An encoder at the back of a servo motor needs a lid that keeps out coolant jets and knocks, and that a fitter can take off for service. The room below it has a flat rim: an 88 mm circle round the shaft's axis with a 60 mm wide block above that rises to 58 mm, and an 80 mm round opening that runs on up into the block.

Four M3 threads in the rim lie 26.8 mm to either side at 41.4 mm above the axis, and 33.4 mm to either side at 23.4 mm below it. The encoder is 56 mm across and stands 11 mm out of the rim. A soft gasket 2.5 mm thick lies between, and must be squeezed to 1.6 mm, no more and no less. The lid may stand out 20 mm from the rim. We make 8,000 motors a year, with one lid each.

The lid is die-cast in A380, which at 8,000 a year gives the dome, the lips and the collars in one shot. Only the four 3.4 mm screw holes are drilled, in a jig.

A 3 mm plate covers the rim, and a 71 mm dome with a 2.5 mm wall rises over the encoder. It stands 16 mm out of the rim and leaves 2.5 mm above the encoder.

Screws alone would squeeze the gasket by feel. Four collars, 1.6 mm high and 6 mm across at their root, therefore surround the holes and meet the rim metal to metal, which sets the squeeze. Three lips reach into the 80 mm opening with about 0.5 mm of play and centre the lid while the screws are started.

The part in CadQuery (millimetres):

```python
"""Encoder cover. The shaft's axis is the z axis, and y points up; z = 0 is the plate's underside, 1.6 mm out from the rim, and z points away from the motor."""

import math
import cadquery as cq

SHIELD_Y = 135
BODY_L = 181
REAR_L = 30
PAD_W = 60
REAR_D = 88
REAR_WALL = 4
COVER_SIDE_ANGLE = 35
COVER_TOP_Y = 41.4
COVER_INSET = 3.2
COVER_HOLE = 3.4
GASKET_GAP = 1.6
COLLAR_R = 3
COVER_T, COVER_WALL, COVER_TOP, DOME_D, LIP_H = 3, 2.5, 56, 71, 4
COVER_Y = SHIELD_Y + REAR_L + GASKET_GAP
COVER_H = BODY_L - COVER_Y


def polar(r, angle):
    return r * math.cos(math.radians(angle)), r * math.sin(math.radians(angle))


COVER_HOLES = [(side * x, y) for x, y in ((PAD_W / 2 - COVER_INSET, COVER_TOP_Y), polar(REAR_D / 2 - COVER_INSET, -COVER_SIDE_ANGLE)) for side in (1, -1)]


def half_section(points):
    """Half a section through the z axis, from (r, z) corners; a corner with a third number is rounded to it."""
    corners = [p[:2] for p in points]
    section = cq.Sketch().polygon(corners + corners[:1])
    for p in points:
        if len(p) > 2:
            section = section.reset().vertices(cq.selectors.NearestToPointSelector((p[0], p[1], 0))).fillet(p[2])
    return section.reset()


def sector(inner, outer, middle, angle, depth, taper):
    """Part of a ring between two radii, drawn down from z = 0 and narrowing by the draft angle."""
    a, b = middle - angle / 2, middle + angle / 2
    inset = depth * math.tan(math.radians(taper))
    ring = (
        cq.Workplane("XZ")
        .polyline([(inner, 0), (outer, 0), (outer - inset, -depth), (inner + inset, -depth)])
        .close()
        .revolve(360, (0, 0, 0), (0, 1, 0))
        .rotate((0, 0, 0), (0, 0, 1), middle + 180)
    )
    wedge = cq.Workplane("XY").polyline([(0, 0), polar(2 * outer, a), polar(2 * outer, b)]).close().extrude(-depth, taper=taper)
    return ring.intersect(wedge)


def keyhole(top, corner=1.5, neck=4):
    """The rim's outline: round, with the block on top."""
    r, x = REAR_D / 2, PAD_W / 2
    neck_y = math.sqrt((r + neck) ** 2 - (x + neck) ** 2)
    touch_x, touch_y = (x + neck) * r / (r + neck), neck_y * r / (r + neck)
    return (
        cq.Workplane("XY")
        .moveTo(-touch_x, touch_y)
        .threePointArc((0, -r), (touch_x, touch_y))
        .tangentArcPoint((x, neck_y), relative=False)
        .lineTo(x, top - corner)
        .tangentArcPoint((x - corner, top), relative=False)
        .lineTo(-x + corner, top)
        .tangentArcPoint((-x, top - corner), relative=False)
        .lineTo(-x, neck_y)
        .tangentArcPoint((-touch_x, touch_y), relative=False)
        .close()
    )


def cover_casting():
    dome, lip = DOME_D / 2, REAR_D / 2 - REAR_WALL - 0.35
    casting = keyhole(COVER_TOP, 3).extrude(COVER_T, taper=3)
    casting = casting.cut(cq.Workplane("XY").circle(dome - 1).extrude(COVER_H, both=True))
    section = half_section([(dome - COVER_WALL + 0.3, 0), (dome + 1.3, 0), (dome + 1.3, COVER_T), (dome + 0.3, COVER_T, 0.8), (dome - 0.3, COVER_H, 4), (0, COVER_H),
                            (0, COVER_H - COVER_WALL), (dome - COVER_WALL - 0.3, COVER_H - COVER_WALL, 1.5)])
    casting = casting.union(cq.Workplane("XZ").placeSketch(section).revolve(360, (0, 0, 0), (0, 1, 0)))
    # three lips centre it in the encoder room
    for angle in (10, 170, 270):
        casting = casting.union(sector(lip - 2.2, lip, angle, 36, LIP_H, 5))
    # the screws draw four collars down on the rim, which sets the gasket's squeeze
    for x, y in COVER_HOLES:
        collar = cq.Solid.makeCone(COLLAR_R, COLLAR_R - 0.1, GASKET_GAP, cq.Vector(x, y, 0), cq.Vector(0, 0, -1))
        casting = casting.union(cq.Workplane(obj=collar))
    return casting


holes = cq.Workplane("XY").pushPoints(COVER_HOLES).circle(COVER_HOLE / 2).extrude(COVER_H, both=True)
cover = cover_casting().cut(holes)

result = cover
```
